An emergency stop button faces backwards out of a robot's body. People hit it hard, so it must be held by the frame and not by the plastic skin. Design for a 500 N blow, straight forward on the button's axis.

Datum: the button's seat is x = 0, x to the rear, and z = 0 is the top of a 6 mm aluminium deck that you can tap. The button's axis is at z = 39. It needs a 22.3 mm hole, and is held from the front side by a nut 26 mm across flats. Its barrel, 22 mm thick, reaches forward to x = -42.

A drawer's back comes to x = -66. The plastic skin begins 10 mm behind the seat. The deck screws are driven from above. 800 a year.

The blow tips the bracket forward, so I run the foot forward under the barrel, where its tip presses on the deck. It is an angle of 4 mm S235 steel, 64 mm wide, laser-cut, bent and zinc plated.

The foot is 42 mm long, with two M4 screws at x = -19. The blow's moment is 500 × 39 = 19,500 N mm. The screws act 23 mm behind the tip, so each pulls about 420 N, which M4 threads in the 6 mm deck can take.

The weakest section is the foot at its screw holes, with 55 mm of width left. There 18,500 / (55 × 4² / 6) gives 126 MPa, against a yield of 235. In 3 mm the stress would be about 227, with hardly any margin.

The screws sit at y = ±23, so a driver passes beside the nut and barrel. The upright leg ends 22 mm above the button's axis, leaving 11 mm of steel over the hole.

The model, in CadQuery:

```python
"""Stop bracket. Carries the stop button on the aluminium deck, free of the plastic skin; x = 0 is the button's seat."""

import cadquery as cq

CLEAR = {2.9: 3.4, 3: 3.4, 3.5: 4, 4: 4.5, 4.2: 4.5, 5: 5.5, 6: 6.6, 8: 9}   # clearance holes by screw size
NECK_TOP = 426
STOP_Z = 465
PANEL_HOLE = 22.3
STOP_X, STOP_BRACKET, STOP_WIDE, STOP_FOOT, STOP_HOLES = 226, 4, 64, 42, [(207, -23), (207, 23)]      # the steel bracket that takes the blow

axis = STOP_Z - NECK_TOP
top = axis + 22
bend = 2 * STOP_BRACKET   # outer radius; the inner one is a single thickness

bracket = (
    cq.Workplane("XZ")
    .moveTo(-STOP_FOOT, 0)
    .lineTo(-bend, 0)
    .tangentArcPoint((0, bend), relative=False)
    .lineTo(0, top)
    .lineTo(-STOP_BRACKET, top)
    .lineTo(-STOP_BRACKET, bend)
    .tangentArcPoint((-bend, STOP_BRACKET), relative=False)
    .lineTo(-STOP_FOOT, STOP_BRACKET)
    .close()
    .extrude(STOP_WIDE / 2, both=True)
)

# the button's hole
bracket = (
    bracket.copyWorkplane(cq.Workplane("YZ", origin=(0, 0, axis)))
    .hole(PANEL_HOLE, STOP_BRACKET)
)

# screw holes in the foot
bracket = (
    bracket.copyWorkplane(cq.Workplane("XY", origin=(-STOP_X, 0, STOP_BRACKET)))
    .pushPoints(STOP_HOLES)
    .hole(CLEAR[4], STOP_BRACKET)
)

result = bracket
```
